- Job: a black, armour-like front for the belly of a mint-coloured toy robot. It stays on for life.
- Datum: x from the middle plane, y rearward from the torso's seam, z up from the floor.
- The belly behind it is curved across. Its front lies at y -12 at z 100, -14.3 at z 113 and -15.7 from z 126 to 138.
- Upper recess in the chest: 34.4 wide, floor at y -7.
- A slot in the chest runs up to a round boss of 12.5 diameter at z 140. It is 22 wide at z 124.3 and 14 wide from z 127.5 up. Below, it narrows to 12 at z 122 and ends at z 117. It is open to the inside, so no belly wall backs the cover there.
- Two fins flank the cover, with inner edges from x ±13.2 at z 90 to ±15.4 at z 111.
- Holes of 2.1 through the belly wall: x ±6, z 99, inner face at y -8.8; and x ±11.6, z 120.4, inner face at y -11.2.
- Load: 67 N pull from a test clamp; drops from 0.9 m.
- 200,000 a year.

A separate moulding gives the black colour without masking and spraying. I choose ABS, which takes drops and can be headed with heat.

The cover follows the belly at a gap of 0.1 mm and is 1.4 mm thick where nothing is raised. A tongue fills the slot with about 0.35 mm to spare on each side, draft included, and its end is cut round to clear the boss.

Four plain pegs, 1.96 mm at the tip, go through the belly wall. Inside, their ends are formed into heads 3.6 mm wide and 0.8 mm high. Screws would show or need thick bosses, and snap hooks would need undercuts. Under 67 N, shared evenly, each peg carries 17 N on 3 mm², which is under 6 MPa. A clamp on the lower edge, at z 87, pries about the upper pegs and puts 67 × 33.4 / 21.4 = 105 N on the lower two. That is 17 MPa in each, still under half of the 40 MPa or so that ABS bears.

The armour look comes from the surface alone: a middle shield, a ridged plate that falls away to both sides, and panels raised by 0.5, 1 and 1.5 mm. All of it faces forward, so the mould opens straight.

Left solid, the shield would be up to 3.7 mm thick and the ridged plate 3 mm. They would sink on the face that shows, and the shield would take about seven times as long to cool as the 1.4 mm wall. So all that is raised by 1 mm or more is cored from behind to a wall of about 1.5 mm, with the lower pegs left standing in the hollow. The hollows open straight to the rear. Only the steps, the lower tip and the roots of the pegs stay thicker, at 2 to 2.5 mm, and a faint sink may remain there.

The model, in build123d:

```python
"""Abdomen cover, with its pegs already headed. As moulded it has no heads, and its pegs are those of abdomen_room(staked=False)."""

import math
from bisect import bisect
from functools import cache
from itertools import accumulate
from build123d import *

WALL = 1.5
PAST = 1.0  # a half body runs this far past its parting
DRAFT, PIN_DRAFT = 1.5, 0.6
FAR = 260
FRONT = -1
LEFT, RIGHT = 1, -1
FLAT = [(-FAR, 0), (FAR, 0)]
BELLY = [(z, half, front, back, (3.5, 8)) for z, half, front, back in
         [(88.3, 15.7, 10.6, 18), (100, 16.8, 12, 18.2), (113, 18.5, 14.3, 18.2), (126, 19.8, 15.7, 17.2), (138, 20, 15.7, 16.6)]]
BOSS_Z = 140
BOSS_D = 12.5
COVER_BACK_Y = -7
TONGUE = [(7, BOSS_Z - 3.5, 0), (7, 127.5, 4), (11, 124.3, 0)]
ABDOMEN = [(17, 124.2, 0), (17, 113.6, 0.5), (15.1, 111.3, 1), (12.9, 90.4, 1), (6.5, 90.4, 3), (0.8, 86.9, 0.6)]
ABDOMEN_PLATE = [(4.6, 112, 0.6), (6, 116, 0), (9, 120.6, 0.6), (4.8, 124.2, 0.8), (0.5, 122.2, 0)]
ABDOMEN_KEEL = (17.2, 8, 9)  # the plate's ridge: how far ahead at its lower edge, its lean, and its fall to each side
ABDOMEN_BARS = [([(6.3, 114.6, 0.3), (7.3, 113.6, 0.3), (16.4, 122.8, 0.3), (15.4, 123.8, 0.3)], 0.5),  # outline and height: bar, side panel, block
                ([(10.9, 117, 0.5), (15.4, 112.2, 0.3), (18, 112.2, 0), (18, 122.6, 0), (16.6, 122.6, 0)], 1),
                ([(5.6, 112, 0.8), (9.2, 107.2, 0.5), (13.4, 111.6, 0.5), (9, 115.8, 0.8)], 1.5)]
SHIELD = [(86.6, 2.6, 10.2, 0, 4), (90, 6.6, 12.8, 0, 4), (95, 8.6, 14.8, 0, 4), (102, 9, 16, 0, 4), (108, 9, 16.3, 0, 4), (113, 8.4, 16.2, 0, 4)]
SHIELD_HOLLOW = [(89, 1.3, 10.2, 0, 4), (91.5, 5.2, 11.8, 0, 4), (95, 7, 13.2, 0, 4), (102, 7.5, 14.5, 0, 4), (108, 7.5, 14.8, 0, 4),
                 (111.5, 6.9, 14.7, 0, 4)]  # about 1.5 inside the shield and the cover's lower edge
ABDOMEN_HOLLOWS = [([(13, 117, 0.3), (15.5, 114.3, 0.3), (15.5, 119.4, 0.3)], 1),  # outline and height: behind the side panel, behind the block
                   ([(7.6, 111.9, 0.3), (9.3, 109.6, 0.3), (11.2, 111.5, 0.3), (9.1, 113.6, 0.3)], 1.5)]
STAKES = [(6, 99, -8.8), (11.6, 120.4, -11.2)]  # x, z, and y of the face under the head
STAKE_D, STAKE_HEAD, STAKE_HEAD_HIGH = 2, 3.6, 0.8


def tan(degrees):
    return math.tan(math.radians(degrees))


def spot(axes, *values):
    return Vector(*(values[axes.index(k)] for k in "XYZ"))


def on(line, along):
    """Where a parting line lies at that place."""
    k = min(max(bisect([a for a, _ in line], along), 1), len(line) - 1)
    (a0, b0), (a1, b1) = line[k - 1], line[k]
    return b0 + (b1 - b0) * (along - a0) / (a1 - a0)


def both(half):
    """A symmetric outline from the corners of one half."""
    return [*half, *flipped(half)[::-1]]


def flipped(corners, way=-1):
    return [(way * u, *rest) for u, *rest in corners]


def span(u0, u1, v0, v1, radius=0):
    return [(u0, v0, radius), (u1, v0, radius), (u1, v1, radius), (u0, v1, radius)]


def outline(axes, corners, level, grow=0):
    """A closed wire through corners (u, v, radius), moved outward by grow."""
    points = [complex(*c[:2]) for c in corners]
    ways = [(b - a) / abs(b - a) for a, b in zip(points, points[1:] + points[:1])]
    turn = math.copysign(1, sum((a.conjugate() * b).imag for a, b in zip(points, points[1:] + points[:1])))
    at, bends = lambda p: spot(axes, p.real, p.imag, level), []
    for k, corner in enumerate(corners):
        come, go = ways[k - 1], ways[k]
        angle = math.atan2((go / come).imag, (go / come).real)
        tip = points[k] - 1j * turn * grow * (come + go) / (1 + math.cos(angle))
        radius = max(corner[2] + grow * turn * math.copysign(1, angle), 0.1) if corner[2:] and corner[2] else 0
        reach = radius * math.tan(abs(angle) / 2)
        bends.append((tip - come * reach, radius and tip + (go - come) / abs(go - come) * radius * (1 / math.cos(angle / 2) - 1), tip + go * reach, radius))
    edges = []
    for (first, middle, last, radius), following in zip(bends, bends[1:] + bends[:1]):
        if radius:
            edges.append(Edge.make_three_point_arc(at(first), at(middle), at(last)))
        edges.append(Edge.make_line(at(last), at(following[0])))
    return Wire(edges)


def eased(solid, axes, level, radius):
    """The solid with the edges of its face at that level rounded."""
    way = spot(axes, 0, 0, 1)
    return solid.fillet(radius, [e for e in solid.edges() if all(abs(e.position_at(t).dot(way) - level) < 1e-4 for t in (0, 0.5, 1))]) if radius else solid


def pad(axes, corners, start, end, draft=DRAFT, grow=0, edge=0, true_at=None):
    """An outline drawn from start to end, narrowing by the draft. It has its size at start, or at true_at."""
    if not draft:
        return eased(Solid.extrude(Face(outline(axes, corners, start, grow)), spot(axes, 0, 0, end - start)), axes, end, edge)
    slope = math.copysign(1, end - start) * tan(draft)
    wires = [outline(axes, corners, w, grow - slope * (w - (start if true_at is None else true_at))) for w in (start, end)]
    return eased(Solid.make_loft(wires, ruled=True), axes, end, edge)


def turned(axes, u, v, profile):
    """A profile of (radius, level, corner radius) revolved about the third axis through u, v."""
    face = Face(outline(axes[0] + axes[2] + axes[1], [(u + r, *rest) for r, *rest in profile], v))
    return Solid.revolve(face.rotate(axis := Axis(spot(axes, u, v, 0), spot(axes, 0, 0, 1)), 37), 360, axis)


def post(axes, u, v, d, start, end, draft=PIN_DRAFT, edge=0):
    """A round post of diameter d at start, narrowing by the draft."""
    return turned(axes, u, v, [(0, start), (d / 2, start), (d / 2 - abs(end - start) * tan(draft), end, edge), (0, end)])


def slab(x=(-FAR, FAR), y=(-FAR, FAR), z=(-FAR, FAR)):
    return pad("XYZ", span(*x, *y), *z, draft=0)


def section(axes, x, y0, y1, base, top, n, slope, tilt):
    """Half a superellipse at x, y0 to y1 wide at base. Its sides lean in by slope, and its plane by tilt."""
    y, half, high = (y0 + y1) / 2, (y1 - y0) / 2, top - base
    lean = min(slope * abs(high), 0.6 * half)
    turns = [k * math.pi / 400 for k in range(401)]
    rise = [abs(math.sin(t)) ** (2 / n) if 0 < k < 400 else 0 for k, t in enumerate(turns)]
    fine = [complex((half - lean * r) * math.copysign(abs(math.cos(t)) ** (2 / n), math.cos(t)), abs(high) * r) for t, r in zip(turns, rise)]
    run = [0, *accumulate(abs(b - a) for a, b in zip(fine, fine[1:]))]
    spots = [(bisect(run, s := run[-1] * k / 16) - 1, s) for k in range(1, 16)]
    points = [fine[0], *(fine[i] + (fine[i + 1] - fine[i]) * ((s - run[i]) / (run[i + 1] - run[i])) for i, s in spots), fine[-1]]
    way = lambda p: spot(axes, -tilt * p.imag, p.real, math.copysign(1, high) * p.imag)
    points = [spot(axes, x, y, base) + way(p) for p in points]
    ends = [way(complex(-lean, k * abs(high))).normalized() * (run[-1] / 16) for k in (1, -1)]
    return Wire([Edge.make_spline(points, ends, parameters=list(range(17)), scale=False), Edge.make_line(points[-1], points[0])])


def even(rows):
    """Rows at even steps, on curves that pass through the given ones and never overshoot them."""
    steps = [math.hypot(b[0] - a[0], max(abs(v - u) for u, v in zip(a[1:4], b[1:4]))) for a, b in zip(rows, rows[1:])]
    rates = [[(v - u) / h for u, v in zip(a, b)] for a, b, h in zip(rows, rows[1:], steps)]
    slopes = [rates[0], *([2 * p * q / (p + q) if p * q > 0 else 0 for p, q in zip(a, b)] for a, b in zip(rates, rates[1:])), rates[-1]]
    out, count = [], min(max(round(sum(steps) / 2), 16), 30)
    for i in range(count):
        s, k = i * sum(steps) / (count - 1), 0
        while k < len(steps) - 1 and s > steps[k]:
            s, k = s - steps[k], k + 1
        t, h = s / steps[k], steps[k]
        out.append([(1 + 2 * t) * (1 - t) ** 2 * a + t * (1 - t) ** 2 * h * p + t * t * (3 - 2 * t) * b + t * t * (t - 1) * h * q
                    for a, b, p, q in zip(rows[k], rows[k + 1], slopes[k], slopes[k + 1])])
    return out


def form(axes, rows, side, wall=0, start=None, end=None, parting=FLAT):
    """One half of a sculpted body, lofted through rows (along, from, to, low, high, fullness), wall inside its skin.
    start and end round that end off by (depth, radius across, radius in height); a radius of None takes all there is."""
    rows = [(r[0], r[1], r[2], r[3 + (side > 0)], r[5][side > 0] if isinstance(r[5], tuple) else r[5]) for r in rows]
    near = lambda table, k: (table[max(k - 1, 0)], table[min(k + 1, len(table) - 1)])
    step = lambda k, i: wall * math.hypot(1, (near(rows, k)[1][i] - near(rows, k)[0][i]) / (near(rows, k)[1][0] - near(rows, k)[0][0]))
    rows = [(r[0], r[1] + step(k, 1), r[2] - step(k, 2), r[3] - side * step(k, 3), r[4]) for k, r in enumerate(rows)]
    for way, how in ((1, start), (-1, end)):
        (x, y0, y1, top, n), *rest = rows[::way]
        x, closing = x + way * wall, []
        if how:
            depth, across, high = (None if v is None else max(v - wall, 0.6) for v in how)
            for f in (0.12, 0.2, 0.3, 0.4, 0.5, 0.6, 0.7, 0.8, 0.87, 0.93, 0.97, 0.99, 1):
                at, less = x + way * depth * (1 - math.sqrt(1 - f * f)), (across or (y1 - y0) / 2) * (1 - f)
                closing.append((at, y0 + less, y1 - less, top - side * high * (1 - f) if high else on(parting, at) + f * (top - on(parting, x + way * depth)),
                                n))
        rows = ((closing or [(x, y0, y1, top, n)]) + rest)[::way]
    rows, wires = even(rows), []
    for k, (x, y0, y1, top, n) in enumerate(rows):
        a, b = near(rows, k)
        steep = min(math.hypot(1, max(abs(b[1] - a[1]), abs(b[2] - a[2])) / (b[0] - a[0])), 4)
        tilt = tan(1) * (2 * (x - rows[0][0]) / (rows[-1][0] - rows[0][0]) - 1)
        wires.append(section(axes, x, y0, y1, on(parting, x) - side * PAST, top, n, tan(DRAFT) * steep, tilt))
    return Solid.make_loft(wires)


def upright(rows, side, wall=0, start=None, end=None, parting=FLAT):
    """The front or back half of a symmetric body."""
    return form("ZXY", [(z, -half, half, -front, back, n) for z, half, front, back, n in rows], side, wall, start, end, parting)


def shell(skin, room):
    """A half shell: its outer body less the room inside it and beyond its rim."""
    with BuildPart() as piece:
        add(skin)
        add(room, mode=Mode.SUBTRACT)
    return piece.part


@cache
def belly(side, wall=0):
    return upright(BELLY, side, wall, (3.5, 1.5, 5 if side == FRONT else 2.5))


def abdomen_plate(wall=0):
    """The ridged plate, or the hollow that lies wall inside it."""
    ahead, lean, fall = ABDOMEN_KEEL
    keel = pad("XYZ", [(0, 0), (20, 20 * tan(fall)), (-20, 20 * tan(fall))], -5, 20, 0)
    return pad("XZY", both(ABDOMEN_PLATE), -12, -22, 3, -wall, true_at=-17) & (Pos(0, wall - ahead, ABDOMEN_PLATE[0][1]) * Rot(lean, 0, 0) * keel)


def abdomen_skin():
    with BuildPart() as skin:
        add(belly(FRONT, -WALL))
        add(abdomen_plate())
        for corners, high in ABDOMEN_BARS:
            add(belly(FRONT, -WALL - high) & (Part() + [pad("XZY", flipped(corners, way), -8, -20, 2, true_at=-15) for way in (LEFT, RIGHT)]))
        add(upright(SHIELD, FRONT, parting=[(-FAR, COVER_BACK_Y), (FAR, COVER_BACK_Y)]))
        add(pad("XZY", both([(u - 0.25, v - 0.1, r) for u, v, r in TONGUE] + ABDOMEN), -5, -22, 1, true_at=-12), mode=Mode.INTERSECT)
        add(post("XZY", 0, BOSS_Z, BOSS_D + 0.3, -15, -22, -1), mode=Mode.SUBTRACT)
    return skin.part


def abdomen_room(staked=False):
    """Before staking, each peg is longer by what its head takes."""
    more = STAKE_HEAD_HIGH * (1 if staked else (STAKE_HEAD / STAKE_D) ** 2)
    with BuildPart() as room:
        add(belly(FRONT, -0.1))
        add(slab(y=(COVER_BACK_Y, FAR)))
        add(upright(SHIELD_HOLLOW, FRONT, parting=[(-FAR, COVER_BACK_Y), (FAR, COVER_BACK_Y)]))  # the raised parts are cored from behind
        add(abdomen_plate(WALL))
        for corners, high in ABDOMEN_HOLLOWS:
            add(belly(FRONT, -0.1 - high) & (Part() + [pad("XZY", flipped(corners, way), -8, -20, 2, true_at=-15) for way in (LEFT, RIGHT)]))
        add([post("XZY", way * x, z, STAKE_D - 0.04, y + more, -20, -PIN_DRAFT) for x, z, y in STAKES for way in (LEFT, RIGHT)], mode=Mode.SUBTRACT)
    return room.part


with BuildPart() as cover:
    add(shell(abdomen_skin(), abdomen_room(staked=True)))
    add([post("XZY", way * x, z, STAKE_HEAD, y, y + STAKE_HEAD_HIGH, 0) for x, z, y in STAKES for way in (LEFT, RIGHT)])

result = cover.part
```
